Two lugs inside a sheet-steel switch box carry its side-hung door, so 1,000 are needed a year. Measured from the upright axis of the 5.9 mm hinge pin, the end wall's inner face is 9 mm to the left, the underside of the front rim 14.5 mm forward and the box's back 252 mm behind. Nothing may stand more than 54 mm to the right.

The door weighs about 5 kg, with its centre 350 mm from the axis and 332 mm between its hinges, which gives about 52 N sideways on each lug; the lower lug also carries the weight. The lug must also stop the door at 100 degrees. A 6 mm pin on the door's arm travels on a 36 mm radius and lies straight behind the axis when the door is shut. A 50 N push at the door's edge, 697 mm out, puts about 480 N on each stop. The wall is only 1.5 mm sheet.

The loads are small, but the wall behind them is thin, so the lug is shaped as a rib. It runs the full 266.5 mm from front rim to back and spreads the hinge's pull along the end wall. It is flat 4 mm S235, laser cut, then welded in and powder coated with the housing.

At the front it is 59 mm wide to hold the pin and the stop. Behind that it tapers to 11 mm at the back, where it only stiffens. Its right edge is 50 mm from the axis, inside the 54 allowed.

The pin hole is 6.1 mm and must be plugged while the housing is coated. Laser cutting can leave it 0.1 mm small, and 0.08 mm of powder coat on its wall would then close it to 5.84 mm, too tight for the 5.9 mm pin; plugged, it keeps 6 mm. The stop is a curved slot in the same plate, 6.6 mm wide on the 36 mm radius, whose ends halt the pin at 0 and 100 degrees. At 480 N the bearing stress is 480 / (6 x 4) = 20 MPa. More than 10 mm of steel remains outside the slot's arc, and about 5 mm beyond its end at 100 degrees, where the pin pushes. A small chamfer clears the bend where wall and rim meet.

The part in OpenSCAD (millimetres):

```openscad
// Hinge lug.

$fn = 96;

SHEET = 1.5;
DEPTH = 268;
HEAVY = 4;
HINGE_IN = 10.5;
HINGE_DOWN = 16;
DOOR_STOP_R = 36;
DOOR_OPEN = 100;
PIN_D = 6;
HINGE_Z = DEPTH - HINGE_DOWN;

wall = SHEET - HINGE_IN;
rim = HINGE_DOWN - SHEET;
rear = -HINGE_Z;
right = 50;
fillet_r = 5;
chamfer_c = 2;
eps = 1;


function arc(r, start, turn, steps = 48) =
    [for (i = [0 : steps]) let (a = start + turn * i / steps) r * [cos(a), sin(a)]];

// A curved slot whose ends stop a pin after so many degrees.
module stop_slot(r, start, turn, pin) {
    play = 0.3 / r * 180 / PI;
    first = start + play;
    sweep = turn - 2 * play;
    w = pin + 0.6;
    linear_extrude(2 * HEAVY, center = true) {
        polygon(concat(
            arc(r + w / 2, first, sweep),
            arc(r - w / 2, first + sweep, -sweep)
        ));
        for (a = [first, first + sweep])
            rotate(a) translate([r, 0]) circle(d = w);
    }
}

module outline() {
    intersection() {
        // Runs past the wall, so that only the corners away from it are rounded
        offset(r = fillet_r) offset(delta = -fillet_r)
            offset(r = -fillet_r) offset(delta = fillet_r)
                polygon([
                    [wall - 3 * fillet_r, rim],
                    [wall - 3 * fillet_r, rear],
                    [2, rear],
                    [16, -60],
                    [right, -20],
                    [right, rim]
                ]);
        // Straight wall side with its chamfered corner
        polygon([
            [wall, rear - eps],
            [right + eps, rear - eps],
            [right + eps, rim + eps],
            [wall + chamfer_c + eps, rim + eps],
            [wall, rim - chamfer_c]
        ]);
    }
}

module lug() {
    difference() {
        linear_extrude(HEAVY, center = true) outline();
        cylinder(d = PIN_D + 0.1, h = 2 * HEAVY, center = true);
        stop_slot(DOOR_STOP_R, -90, DOOR_OPEN, PIN_D);
    }
}

lug();
```
